This last gear of a robot vacuum's roller drive also has to turn the roller. Its axis is z, with z = 0 on the gearbox's mounting face and the roller on the negative side. Sizes in mm.

- Driven by a 20-tooth spur gear, module 0.6, 20° pressure angle, 18 away, lying between z 2.5 and 8.
- On that gear's shaft a larger wheel of radius 14.8 fills z 8 to 12.
- Output speed is half the driver's: about 1,190 rpm, 0.055 N m steady, 0.16 N m in a jam.
- Runs in a sealed ball bearing, 12 × 18 × 4, from z -1.2 to 2.8, and in a 4.15 hole in the cover, z 12.5 to 14.5.
- The roller has a square socket of 8.2, corners rounded 1, starting at z -2.5. It is pulled off by hand for cleaning.
- Hair and dust on the roller's side. Yearly need: 30,000.

Half the driver's speed means 40 teeth, and 0.6 × (20 + 40) / 2 gives the 18 mm centres. A jam puts 0.16 / 0.012 = 13 N on the teeth, which a 4 mm wide acetal gear can take. Acetal also runs dry in the cover's hole, so gear, shaft and coupling become one moulding.

Toward the roller, a shoulder of 13.4 mm rests on the bearing's inner ring, and a 12.04 mm seat presses into it. A square spigot of 8 mm follows, engaged by 4.5 mm, with enough play to pull the roller off by hand.

Toward the cover, the neighbouring wheel comes within 18 - 14.8 = 3.2 mm of the axis. The neck is therefore only 5.2 mm thick and clears it by 0.6 mm. It ends in a 4 mm journal.

A 5 mm bore from the spigot's end and a 2.2 mm core beyond it keep the hub's wall to about 4 mm, and a ring-shaped recess lightens the gear's web. Thick acetal would shrink unevenly and spoil the running.

CAD program (build123d, mm):

```python
"""Roller gear."""

import math
from build123d import *

DRAFT = 0.6
PRESS = 0.04
MODULE = 0.6
BACKLASH = 0.12
GEAR_W = 4
ROLLER_TEETH = (48, 20, 40)
ROLLER_CASE_H = 12.5
DRIVE_BEARING, DRIVE_BEARING_Z, ROLLER_GEAR_Z = (18, 12, 4), -1.2, 3.3  # 6701-2RS at the roller's driven end


def tan(degrees):
    return math.tan(math.radians(degrees))


def disc(d, *places):
    with BuildSketch() as outline:
        with Locations(*(places or [(0, 0)])):
            Circle(d / 2)
    return outline.sketch


def rect(u0, u1, v0, v1, r=0):
    with BuildSketch() as outline:
        with Locations(((u0 + u1) / 2, (v0 + v1) / 2)):
            if r:
                RectangleRounded(abs(u1 - u0), abs(v1 - v0), r)
            else:
                Rectangle(abs(u1 - u0), abs(v1 - v0))
    return outline.sketch


def teeth(count, shift=0, gap_first=False):
    """A spur gear of 20 degrees pressure angle, with a tooth or a gap on +x."""
    pitch = MODULE * count / 2
    base, tip, root = pitch * math.cos(math.radians(20)), pitch + MODULE * (1 + shift), pitch - MODULE * (1.25 - shift)
    involute = lambda r: math.tan(a := math.acos(min(base / r, 1))) - a
    half = lambda r: (MODULE * (math.pi / 2 + 2 * shift * tan(20)) - BACKLASH / 2) / (2 * pitch) + involute(pitch) - involute(r)
    start = max(base, root)
    flank = [start, (2 * start + tip) / 3, tip]
    at = lambda r, k, side: (r * math.cos(a := 2 * math.pi * (k + gap_first / 2) / count + side * half(r)), r * math.sin(a))
    edges = []
    for k in range(count):
        edges += [Edge.make_three_point_arc(*(at(r, k, side) for r in flank)) for side in (-1, 1)]
        edges += [Edge.make_line(at(tip, k, -1), at(tip, k, 1)), Edge.make_line(at(root, k, 1), at(root, k + 1, -1))]
        if start > root:
            edges += [Edge.make_line(at(root, k, side), at(start, k, side)) for side in (-1, 1)]
    with BuildSketch() as outline:
        make_face(edges)
    return outline.sketch


def drafted(sketches, start, end, draft=DRAFT, along="Z"):
    """Extrusions from start to end that narrow by the draft angle."""
    plane, way = {"Z": (Plane.XY, 1), "X": (Plane.YZ, 1), "Y": (Plane.XZ, -1)}[along]
    run, solids = plane.z_dir * (end - start) * way, []
    for sketch in sketches if isinstance(sketches, list) else [sketches]:
        for face in sketch.faces():
            foot = plane.offset(start * way)
            solid = Solid.extrude(face.moved(foot.location), run)
            if draft:
                sides = [f for f in solid.faces() if abs(f.normal_at().dot(plane.z_dir)) < 0.5]
                solid = solid.draft(sides, Plane(foot.origin, z_dir=run), draft)
            solids.append(solid)
    return solids


def pad(sketches, start, end, draft=DRAFT, along="Z"):
    add(drafted(sketches, start, end, draft, along))


def pocket(sketches, start, end, draft=DRAFT, along="Z"):
    add(drafted(sketches, start, end, draft, along), mode=Mode.SUBTRACT)


def tapered(d, places, start, end):
    """Slender round posts or core pins along Z, d across at the start, that narrow by the draft angle."""
    foot, tip = (d / 2, start), (d / 2 - abs(end - start) * tan(DRAFT), end)
    with BuildSketch() as profile:
        with BuildLine():
            Bezier(foot, tip)
            Polyline(tip, (0, end), (0, start), foot)
        make_face()
    post = Solid.revolve(profile.face().moved(Plane.XZ.location), 360, Axis.Z)
    return [post.moved(Pos(*place)) for place in places]


def cored(d, places, mouth, bottom):
    """Deep holes, with the draft that their core pins need."""
    add(tapered(d, places, mouth, bottom), mode=Mode.SUBTRACT)


def web(count, hub, start, end):
    """Cores a gear out between hub and rim."""
    pocket(disc(MODULE * count - 5.4) - disc(hub), start, end, 2)


top, shoulder = ROLLER_GEAR_Z + GEAR_W, DRIVE_BEARING_Z + DRIVE_BEARING[2]
with BuildPart() as gear:
    pad(teeth(ROLLER_TEETH[2], 0, True), ROLLER_GEAR_Z, top, 0)
    web(ROLLER_TEETH[2], 13, top, top - 1.8)
    pad(disc(13.4), ROLLER_GEAR_Z, shoulder, 0)
    pad(disc(DRIVE_BEARING[1] + PRESS), shoulder, DRIVE_BEARING_Z, 0)
    pad(disc(DRIVE_BEARING[1] - 0.2), DRIVE_BEARING_Z, -2.2, 10)
    pad(rect(-4, 4, -4, 4, 1), -2.2, -7)  # square spigot that turns the roller
    pad(disc(5.2), top, ROLLER_CASE_H - 0.1)
    pad(disc(4), ROLLER_CASE_H - 0.1, ROLLER_CASE_H + 2, 0)
    pocket(disc(5), -7, top - 2.2)
    cored(2.2, [(0, 0)], top - 2.2, ROLLER_CASE_H)

result = gear.part
```
